One person loads boards of up to 90 kg on a panel saw by laying an edge on the outrigger and pushing. A free-turning roller along the outrigger's outer edge makes this possible. This brief covers the roller's body.

- It turns on a fixed 12 mm axle by way of two acetal end bushes. Each has a shank 42.15 mm in diameter and 15 mm long, to be pressed into the body, and a head 3 mm thick. Before pressing, its bore is 12.1 mm.
- The brackets that hold the axle are 557 mm apart, inside to inside. Body and bushes must turn freely between them.
- The outrigger's outer face is 24 mm from the axle's centre.
- Load: the whole board balanced on the roller, 883 N at mid-length.
- Board edges slide and roll over it daily, in dust.
- Quantity: 300 a year.

The roller is a drawn steel tube, 45 mm outside with 2 mm of wall. Its radius of 22.5 mm leaves 1.5 mm to the outrigger's face. With the board balanced on it, 883 N x 550 mm / 4 = 121 Nm, and 121 Nm / 2,780 mm³ = 44 MPa. It bends about 0.2 mm, so it still rolls evenly.

The length follows from the brackets: 557 mm less two heads of 3 mm leaves 551 mm. I make the body 550 mm, for 1 mm of end play.

A drawn bore of 41 mm is not accurate enough for a press fit. Both ends are therefore bored to 42 mm on the lathe, which gives 0.15 mm of interference with the shanks. The seats are 16 mm deep, 1 mm more than the shank, so that the head meets the end of the tube. The 1.5 mm of wall left there is enough, because bending is small near the ends.

By itself, this press fit takes nearly all the play from the axle. The tube gives by about a fifth of the 0.15 mm and the bush shrinks by the rest, 0.12 mm. Three quarters of that, 0.09 mm, reach its bore and leave 0.01 mm on the 12 mm axle, too little to turn freely. Both bores are therefore reamed back to 12.1 mm after pressing, before the axle goes in. This gives it back its 0.1 mm of play.

Chrome protects the surface from rust and scuffing.

CAD program (OpenSCAD, mm):

```openscad
// Loading roller.
// After the end bushes are pressed in, ream their bores to 12.1.

$fn = 96;

LOADING_D = 45;
LOADING_L = 550;
LOADING_WALL = 2;
LOADING_SEAT_D = 42;
LOADING_SEAT_L = 15;

eps = 0.01;

module loading_roller() {
    seat_depth = LOADING_SEAT_L + 1;

    difference() {
        cylinder(d = LOADING_D, h = LOADING_L);

        translate([0, 0, -eps])
            cylinder(r = LOADING_D / 2 - LOADING_WALL, h = LOADING_L + 2 * eps);

        for (z = [-eps, LOADING_L - seat_depth])
            translate([0, 0, z])
                cylinder(d = LOADING_SEAT_D, h = seat_depth + eps);
    }
}

loading_roller();
```
